Two cable conduits hang in free loops between the mower's body and its moving engine deck. They need a firm anchor on the deck side; 600 a year.

The anchor stands on the engine's platform. Datum: x from the platform's centreline, z from its top face. The platform's right wall has its outer face at x = 112 and runs 41 mm down. The bend between top and wall has an outside radius of 8 mm. A 20.2 mm long slot in the top, centred at x = 84, locates your part; its width will follow yours. The engine's round foot, 221 mm across and 20 mm high, is centred 89 mm ahead of that slot.

Two P-clips with 15 mm bands hold the conduits upright against the anchor's rear face. Their M6 bolts are at x = 141 and 201.5, both at z = 68. Clips and cables weigh 0.17 kg. The engine shakes at 47 Hz, and loose leads pass close by.

Vibration is the real load here, so the bracket has to be stiff and well rooted. It is one flat plate, S235, 4 mm, laser-cut and welded to the platform.

The root bends round the platform's edge: 40 mm along the top and 25 mm down the wall. The platform's own bend takes 8 mm of each, so 32 mm and 17 mm bear. The rear face can be welded along all of both; on the front face the engine's foot leaves room for only 24 mm along the top. Two welds at right angles resist tilting far better than the top one alone. From there the plate rises outward to the clips. It is about 85 mm deep where it leaves the wall and 22 mm at its outer end, with 11 mm of metal above each bolt's centre.

I estimate that it rings near 145 Hz, three times the engine's 47. That is well above the main shake, but close to the engine's third harmonic at 141 Hz; that needs checking on the first machine, with the cables clipped in and the throttle opened slowly up to full speed, since the engine slows in thick grass and the harmonic drops with it. If the plate resonates at or a little below full speed, it must be retuned before more are made.

The foot starts at x = 72, which leaves 2.4 mm to the engine's round foot. A 4 mm fillet would fill that gap, so the bead on the front face starts at x = 80, and none goes round the foot's inner end. A 20 mm tab sets it in its slot. The outer corners have 5 mm radii and the edges are tumbled, because leads pass beside them.

The model, in build123d:

```python
"""Loom bracket. It stands on the platform's top and bears on its right wall.

Here z is measured from the floor: the platform's top lies at z = 187. The middle of the plate's thickness is y = 0.
"""

from build123d import *

HEAVY = 4
CLEAR = {3: 3.4, 4: 4.5, 6: 6.6, 8: 9, 10: 11, 12: 12.5}  # clearance holes
TAB = 20
TAB_SHORT = 0.5
DECK_Z = 142
PLATFORM_Z = 187
PLATFORM_X = 112
LOOM_Z = 255
LOOM_FOOT_X = 72
LOOM_TAB_X = 84
CONDUITS = [(16, 160, -1), (13, 184, 1)]  # corrugated, NW 13 (bore 12.6) and NW 10 (bore 9.9); inner and outer: diameter, x in its P-clip, and the side of the clip's bolt
P_CLIP_W = 15
P_CLIP_REACH = 11
LOOM_BOLTS = [(x + s * (d / 2 + P_CLIP_REACH), LOOM_Z) for d, x, s in CONDUITS]


def rounded(*points):
    """A polygon; a corner with a third number is rounded with that radius."""
    with BuildSketch() as shape:
        with BuildLine():
            Polyline([p[:2] for p in points], close=True)
        make_face()
        for u, v, r in (p for p in points if len(p) == 3):
            fillet(shape.vertices().sort_by_distance((u, v))[0], r)
    return shape.sketch


def holes(points, d):
    """In a sketch: round holes."""
    with Locations(*points):
        Circle(d / 2, mode=Mode.SUBTRACT)


def rectangles(points, size, angle):
    with BuildSketch() as shape, Locations(*points):
        Rectangle(*size, rotation=angle)
    return shape.sketch


def tabs(points, through, angle=0):
    """Tabs on an edge that lies at angle; each ends just short of the far face of the plate that it goes through."""
    return rectangles(points, (TAB, 2 * (through - TAB_SHORT)), angle)


def flat(sketch, t, plane=Plane.YZ):
    """A flat plate, half its thickness to either side of the plane."""
    with BuildPart() as plate:
        extrude(plane * sketch, amount=t / 2, both=True)
    return plate.part


inner, outer = LOOM_BOLTS[0][0] - P_CLIP_W, LOOM_BOLTS[1][0] + P_CLIP_REACH
heel, low, high = DECK_Z + 5 * HEAVY, LOOM_Z - P_CLIP_REACH, LOOM_Z + P_CLIP_REACH
with BuildSketch() as bracket:
    add(rounded((LOOM_FOOT_X, PLATFORM_Z), (PLATFORM_X, PLATFORM_Z), (PLATFORM_X, heel), (inner, heel, 5), (outer, low, 5), (outer, high, 5),
                (inner, high, 5), (LOOM_FOOT_X, PLATFORM_Z + 2 * HEAVY, 5)))
    add(tabs([(LOOM_TAB_X, PLATFORM_Z)], HEAVY))
    holes(LOOM_BOLTS, CLEAR[6])

result = flat(bracket.sketch, HEAVY, Plane.XZ)
```
